- The fixed body of a joint drive: it holds the output bearing and the gear's toothed ring in line. 240 a year.
- Datum: joint axis, z outward.
- A limb arm bolts against z = 4 mm with eight M4 on 105 mm (first at 22.5°) and a 4 mm dowel at 270°. Its 95.96 mm spigot enters 1 mm and clamps the bearing.
- Bearing outer ring: 96 mm, z = 5 to 13, backed by a peel shim, 91 to 96 mm, 0.5 mm thick when whole and thinned in leaves of 0.025 mm to suit each ring, to be nipped by 0.04 mm.
- Toothed ring: 85 mm, underside at z = 20, twelve M3 on 75 mm. The fitter must see the teeth mesh.
- Turning inside: a hub of 85 mm up to z = 14.5 and a gear cup of 63 mm above it.
- The motor's housing sits on z = 17, centred by its 92 mm bore up to z = 22, with four M3 on 106 mm at 45°.
- Outside room: 114.6 mm.
- Torque: 110 Nm.

Everything here is about one axis, so it is a turned ring of 6061, cut from thick tube, with its holes drilled afterwards.

The 96 mm bore runs from z = 4 to a shoulder at 13.26. With the bearing's top at 13, a ring of full width takes 0.3 mm of shim for its 0.04 mm nip. Bearing rings are made at their nominal width or under it, and peeling only thins a shim: with the shoulder at 13.46 a full ring would use up the whole 0.5 mm, and one 0.1 mm narrow would be left with a 0.06 mm gap instead of a nip. At 13.26 a ring 0.15 mm narrow takes 0.45 mm, and the whole shim still nips one 0.2 mm narrow. The same bore centres the arm's spigot.

Above it a ledge, 5 mm thick with a 66 mm bore, carries the toothed ring and lets the 63 mm cup through. Twelve M3 screws share 110 / 0.0375 = 2930 N, about 245 N each. The ring sits only 2 mm deep in its 85.04 mm seat and the top is open, so the mesh is in plain view.

The outside of that seat is the motor's pilot, 91.96 mm. The flange is 114 mm across and 13 mm thick, which gives the M4 screws full thread.

CAD program (CadQuery, mm):

```python
"""Drive housing."""

import math
import cadquery as cq

HOUSING_D, HOUSING_Z, FLANGE_TOP, LEDGE = 114, 4, 17, (66, 15)  # the gear's housing; bore and underside of the ledge that carries the spline
MOTOR_PILOT = (92, 22)
ROLLER_OD = 96
ROLLER_Z = 5
ROLLER_W = 8
ROLLER_LANDS = (85, 91)
SHIM, NIP = 0.5, 0.04  # each ring's shim is peeled to suit its measured width and seat, so that the flanges close on this much nip
SHIM_SPARE = 0.2  # peeled off the shim for a ring of full width, and kept as needed for a narrower one
ROLLER_TOP = ROLLER_Z + ROLLER_W
SPLINE_D = 85
SPLINE_Z = 20
FIT = 0.04
PRESS = 0.03


def ring(diameter, count, start=0):
    """Points on a bolt circle."""
    return [(diameter / 2 * math.cos(a), diameter / 2 * math.sin(a)) for a in (math.radians(start + 360 * k / count) for k in range(count))]


def polar(radius, angle):
    return radius * math.cos(math.radians(angle)), radius * math.sin(math.radians(angle))


FRAME_PCD = 105
FRAME_BOLTS = ring(FRAME_PCD, 8, 22.5)
SPLINE_BOLTS = ring(75, 12)
MOTOR_BOLTS = ring(106, 4, 45)
FLANGE_DOWEL = polar(FRAME_PCD / 2, 270)
PITCH = {2.5: 0.45, 3: 0.5, 4: 0.7, 5: 0.8, 8: 0.75, 12: 1.75}
LEAD_IN = 0.4


def chamfered(profile):
    """(diameter, z) corners as (radius, z) points; a third number breaks that corner."""
    points = [cq.Vector(c[0] / 2, c[1]) for c in profile]
    out = []
    for k, (corner, here) in enumerate(zip(profile, points)):
        near = (points[k - 1], points[(k + 1) % len(points)])
        out += [here + (other - here).normalized() * corner[2] for other in near] if len(corner) > 2 else [here]
    return [(p.x, p.y) for p in out]


def turned(profile):
    """Revolves (diameter, z) corners about Z."""
    return cq.Workplane("XZ").polyline(chamfered(profile)).close().revolve(360, (0, 0, 0), (0, 1, 0))


def point(d):
    """Length of a 118 degree drill point."""
    return d / 2 / math.tan(math.radians(59))


def tapped(size, depth):
    """Cutter for a blind thread, drilled three pitches deeper."""
    core, drilled = size - PITCH[size], depth + 3 * PITCH[size]
    return turned([(0, 0), (size, 0), (size, -depth), (core, -depth), (core, -drilled), (0, -drilled - point(core))]).val()


C = LEAD_IN
OUTER_SEAT = ROLLER_TOP + SHIM - SHIM_SPARE - NIP
HOUSING = [(ROLLER_OD, HOUSING_Z, C), (HOUSING_D, HOUSING_Z, C), (HOUSING_D, FLANGE_TOP, C), (MOTOR_PILOT[0] - FIT, FLANGE_TOP),
           (MOTOR_PILOT[0] - FIT, MOTOR_PILOT[1], C), (SPLINE_D + FIT, MOTOR_PILOT[1], C), (SPLINE_D + FIT, SPLINE_Z), (LEDGE[0], SPLINE_Z, C), (*LEDGE, C),
           (ROLLER_LANDS[1] - 4, LEDGE[1]), (ROLLER_LANDS[1], OUTER_SEAT), (ROLLER_OD, OUTER_SEAT)]


def make_drive_housing():
    """Holds the output bearing and the circular spline; it is open at the top, so that the gear is meshed in sight."""
    flange = cq.Workplane("XY", origin=(0, 0, FLANGE_TOP))
    ledge = cq.Workplane("XY", origin=(0, 0, SPLINE_Z))
    thread = tapped(3, 8)
    return (
        turned(HOUSING)
        .copyWorkplane(flange)
        .pushPoints(FRAME_BOLTS)
        .hole(4, FLANGE_TOP - HOUSING_Z)
        .copyWorkplane(flange)
        .pushPoints([FLANGE_DOWEL])
        .hole(4 - PRESS, FLANGE_TOP - HOUSING_Z)
        .edges(cq.selectors.NearestToPointSelector((*FLANGE_DOWEL, HOUSING_Z)))
        .chamfer(C)
        .copyWorkplane(ledge)
        .pushPoints(SPLINE_BOLTS)
        .hole(3, SPLINE_Z - LEDGE[1])
        .copyWorkplane(flange)
        .pushPoints(MOTOR_BOLTS)
        .cutEach(lambda loc: thread.moved(loc), True)
    )


result = make_drive_housing()
```
